Covers of 2 mm sheet round the near end of a press need fixing points on its 60 mm thick side plates. Two are wanted on each plate, of one design: 240 a year.

Heights are from the floor; distances run along the machine from the plate's front edge.

- The front cover's inner face lies 78 mm ahead of that edge. It is held by an M8 x 20 screw at height 868.
- Flat top covers have their undersides at height 928. They are held by M6 x 12 screws at 31 and 398 mm behind the edge.
- All screws lie 25 mm out from the plate's outer face.
- Above height 820 the plate has an opening that starts 380 mm behind its edge.
- Other parts begin 110 mm out from the plate.
- The front cover weighs about 15 kg, and people lean on it.

Both fixing points hang off the plate: one lies ahead of its front edge, the other over the opening. A block 138 mm long and 78 mm high reaches either. Placed in front, it has 60 mm on the plate and stands out 78 mm to the cover. Placed behind, from 289 mm, it has 91 mm on the plate and carries the screw 18 mm past the opening's edge.

I flame-cut it from 50 mm S235 plate and weld it on. The thickness puts the screws in its middle, 25 mm out. The load doesn't need so much steel, and the block weighs about 4 kg, but it takes threads in two faces without any bracket to bend.

The M8 thread is in the front face and the M6 thread in the top, 109 mm back. A 4 mm bevel on the upper front edge keeps it out of the cover's corner.

The part in FreeCAD (millimetres):

```python
"""Cover lug: y runs back from its own front face, x from the middle of its thickness, z up from the floor."""

import FreeCAD as App
import Part
from FreeCAD import Vector

BACK = Vector(0, 1, 0)
DOWN = Vector(0, 0, -1)

COARSE = {4: 0.7, 5: 0.8, 6: 1, 8: 1.25, 10: 1.5, 12: 1.75, 16: 2, 24: 3}
FRAME_HALF = 400
LUG_X, LUG_Z, LUG_LENGTH, LUG_Y = (FRAME_HALF, 450), (850, 928), 138, -78
BASE_FRONT = -80
BASE_TOP = 930


def tap(d, length, seat, way, spare=3):
    """Threaded holes that run some pitches past the screws' tips."""
    return Part.makeCylinder(d / 2, length + spare * COARSE[d], seat, way)


width = LUG_X[1] - LUG_X[0]
section = [
    (0, LUG_Z[0]),
    (LUG_LENGTH, LUG_Z[0]),
    (LUG_LENGTH, LUG_Z[1]),
    (4, LUG_Z[1]),
    (0, LUG_Z[1] - 4),
]
points = [Vector(-width / 2, y, z) for y, z in section]
lug = Part.Face(Part.makePolygon(points + points[:1])).extrude(Vector(width, 0, 0))

end_cover_tap = tap(8, 20, Vector(0, BASE_FRONT - LUG_Y, 868), BACK)
rail_cover_tap = tap(6, 12, Vector(0, 109, BASE_TOP), DOWN)

result = lug.cut(end_cover_tap).cut(rail_cover_tap)
Part.show(result)
```
